This rotor follows magnets outside a vacuum tube of 37 mm bore and drives a hollow shaft with 2 N m. Datum is the front face of the first bearing behind it.

Behind the datum, three 12 × 21 × 5 bearings sit on it at 0–5, 17–22 and 28–33 mm, with spacers between; nothing may reach past 37 mm.

Ahead:
- Twelve magnets, 20 × 10 × 4 mm, in two rings of six, centred at 17 and 40 mm. They should stand as far out as possible.
- A thin cover over them, Ø36 outside and Ø35 inside; its front rim can be rolled inward.
- A 6 × 13 × 5 bearing for the Ø6 inner shaft, from 52 to 57 mm.
- The Ø20 hollow shaft, from 57 mm, with three Ø2.7 holes at 66 mm.

Bearings go on by hand. Ultra-high vacuum, 230 °C bake, 60 a year.

The body has to return the flux between neighbouring poles, so I use 430, a magnetic stainless steel. It is turned from bar, and the pockets are milled pole by pole.

The pocket floors lie at 12.6 mm radius. The magnets' corners then reach 17.3 mm, just inside the cover's 17.5 mm. Between the cover's two seats the drum is waisted to Ø29, so the blocks stand about 2 mm proud. Iron beside them would short their field.

A groove of Ø33.8, 2 mm wide, takes the cover's rolled rim, with a Ø36 land in front of it.

Behind the drum a Ø11.99 journal carries the three bearings against a Ø14.5 shoulder, with a circlip groove near its end. Its 7 mm bore clears the inner shaft.

In front, a Ø32 hub has a socket of 20.04 mm bore, 18 mm deep. Its 6 mm wall gives thread to three M4 dog screws, each loaded with 2 / 0.01 / 3 = 67 N.

The part in CadQuery (millimetres):

```python
"""Front rotor. z points forward from the drum's rear face, which lies 2 mm ahead of the brief's datum; names in _X and _XS are stations along the whole rod."""

from math import radians, tan
import cadquery as cq

STROKE = 300
EDGE = 0.3
PILOT_PLAY = 0.04  # on the diameter of a spigot
LOOSE_PLAY = 0.1
SLIDE_FIT = 0.01  # dry bearings go on by hand: journals lie so much under their size (g5), and seats over it (G6)
DRILL_POINT = 118
SMALL_D, SMALL_W = 13, 5  # 686ZZ
LARGE_BORE, LARGE_W = 12, 5  # 6801ZZ
SMALL_RELIEF_D = 10.5
JOURNAL_D = LARGE_BORE - SLIDE_FIT
SMALL_SEAT_D = SMALL_D + SLIDE_FIT
DOG_SCREW_M = 4
CIRCLIP_GROOVE_D, CIRCLIP_T = 11.5, 1  # DIN 471, shaft 12
CIRCLIP_GROOVE_W = CIRCLIP_T + LOOSE_PLAY
OUTER_D = 20
THIRDS = (0, 120, 240)
CAGE_FRONT_X = -2
CAGE_L = 28
CAGE_X = CAGE_FRONT_X - CAGE_L
BUFFER_T = 2.5
FRONT_BUFFER_X = CAGE_X - STROKE - BUFFER_T
STOP_SCREW_Z = 4.5
HUB_BORE = OUTER_D + PILOT_PLAY
STOP_LEDGE_Z = 9.5
STOP_X = FRONT_BUFFER_X - STOP_LEDGE_Z
POLE_ANGLES = (0, 60, 120, 180, 240, 300)
FRONT_RING_XS, REAR_RING_XS = (-446, -423), (-508,)
MAGNET_L = 20
INNER_MAGNET_W, INNER_MAGNET_T, INNER_MAGNET_R = 10, 4, 12.6
POCKET_PLAY = 0.2
POCKET_EAR_D, POCKET_EAR_INSET = 4, 1.3  # reliefs for the blocks' corners
ROTOR_D, COVER_BORE, DRUM_MARGIN, RIM_MARGIN, DRUM_LAND = 36, 35, 5, 6, 1
COVER_SEAT_D, COVER_SEAT_L = COVER_BORE - PILOT_PLAY, 1.5
RIM_GROOVE_D, RIM_GROOVE_W = 33.8, 2  # behind the drum's shoulder; the cover's rim is rolled into it
WAIST_D = 29  # the magnets stand proud of the iron, which would short them
FRONT_ROTOR_X = FRONT_RING_XS[0] - MAGNET_L / 2 - DRUM_MARGIN
REAR_ROTOR_X = REAR_RING_XS[0] - MAGNET_L / 2 - DRUM_MARGIN
REAR_COVER_L = DRUM_MARGIN + MAGNET_L + RIM_MARGIN
FRONT_COVER_L = REAR_COVER_L + FRONT_RING_XS[1] - FRONT_RING_XS[0]
FRONT_DRUM_L, REAR_DRUM_L = FRONT_COVER_L + DRUM_LAND, REAR_COVER_L + DRUM_LAND
FRONT_HUB_D, FRONT_HUB_L = 32, 18
OUTER_X = FRONT_ROTOR_X + FRONT_DRUM_L
DOG_SCREW_XS = (OUTER_X + FRONT_HUB_L / 2, STOP_X + STOP_SCREW_Z)
JOURNAL_BORE = 7
SHOULDER_L = 2
SPACER_D = 14.5
JOURNAL_TAIL = 2.5
TROLLEY_L = 22
TROLLEY_X = FRONT_ROTOR_X - SHOULDER_L - TROLLEY_L
LARGE_XS = (TROLLEY_X + TROLLEY_L - LARGE_W, TROLLEY_X, REAR_ROTOR_X + REAR_DRUM_L - LARGE_W)
CIRCLIP_Z = LARGE_XS[2] - LOOSE_PLAY - FRONT_ROTOR_X


def radial(r, z, angles):
    """Places on a circle, their z pointing outward and their x along the axis."""
    return [cq.Location((0, 0, 0), (0, 0, 1), a) * cq.Location((r, 0, z), (0, 1, 0), 90) for a in angles]


def half_section(*corners):
    """Half the section of a turned piece, from (diameter, z) corners."""
    return cq.Workplane("XZ").polyline([(d / 2, z) for d, z in corners]).close()


def rims(piece, *circles):
    """The round edges of a piece at the given (diameter, z)."""
    return piece.edges("%CIRCLE").filter(
        lambda e: any(abs(2 * e.radius() - d) < 1e-4 and abs(e.Center().z - z) < 1e-4 for d, z in circles))


def magnet_pocket(width, thickness):
    """The room of one magnet above its floor at z = 0, with relieved corners."""
    long, wide = MAGNET_L + POCKET_PLAY, width + POCKET_PLAY
    return (
        cq.Workplane("XY")
        .rect(long, wide)
        .extrude(2 * thickness)
        .rarray(long - 2 * POCKET_EAR_INSET, wide - 2 * POCKET_EAR_INSET, 2, 2)
        .circle(POCKET_EAR_D / 2)
        .extrude(2 * thickness)
    )


def waist(cover_length):
    """The corners of a rotor's drum under its cover: two seats with the waist between, then the groove for the cover's rim."""
    groove = cover_length - RIM_GROOVE_W
    far = groove - COVER_SEAT_L
    return [(COVER_SEAT_D, 0), (COVER_SEAT_D, COVER_SEAT_L), (WAIST_D, COVER_SEAT_L), (WAIST_D, far), (COVER_SEAT_D, far),
            (COVER_SEAT_D, groove), (RIM_GROOVE_D, groove), (RIM_GROOVE_D, cover_length)]


top, seat, tail = FRONT_DRUM_L + FRONT_HUB_L, FRONT_DRUM_L - SMALL_W, CIRCLIP_Z - JOURNAL_TAIL
step = (SMALL_RELIEF_D - JOURNAL_BORE) / 2 / tan(radians(DRILL_POINT / 2))
pocket = magnet_pocket(INNER_MAGNET_W, INNER_MAGNET_T)
rotor = half_section(
    (JOURNAL_BORE, tail), (JOURNAL_D, tail), (JOURNAL_D, -SHOULDER_L), (SPACER_D, -SHOULDER_L), (SPACER_D, 0),
    *waist(FRONT_COVER_L), (ROTOR_D, FRONT_COVER_L), (ROTOR_D, FRONT_DRUM_L),
    (FRONT_HUB_D, FRONT_DRUM_L), (FRONT_HUB_D, top), (HUB_BORE, top), (HUB_BORE, FRONT_DRUM_L),
    (SMALL_SEAT_D, FRONT_DRUM_L), (SMALL_SEAT_D, seat), (SMALL_RELIEF_D, seat),
    (SMALL_RELIEF_D, DRUM_MARGIN), (JOURNAL_BORE, DRUM_MARGIN - step),
).revolve(360, (0, 0, 0), (0, 1, 0))
rotor = rims(
    rotor, (JOURNAL_D, tail), (FRONT_HUB_D, top), (HUB_BORE, top), (SMALL_SEAT_D, FRONT_DRUM_L), (ROTOR_D, FRONT_DRUM_L)
).chamfer(EDGE)

circlip_groove = (
    cq.Workplane("XY", origin=(0, 0, CIRCLIP_Z))
    .circle(LARGE_BORE)
    .circle(CIRCLIP_GROOVE_D / 2)
    .extrude(-CIRCLIP_GROOVE_W)
)
rotor = rotor.cut(circlip_groove)

for x in FRONT_RING_XS:
    for place in radial(INNER_MAGNET_R, x - FRONT_ROTOR_X, POLE_ANGLES):
        rotor = rotor.cut(cq.Workplane(obj=pocket.val().moved(place)))

dog_screw = cq.Workplane("XY").circle(DOG_SCREW_M / 2).extrude(FRONT_HUB_D)
for place in radial(0, DOG_SCREW_XS[0] - FRONT_ROTOR_X, THIRDS):
    rotor = rotor.cut(cq.Workplane(obj=dog_screw.val().moved(place)))

result = rotor
```
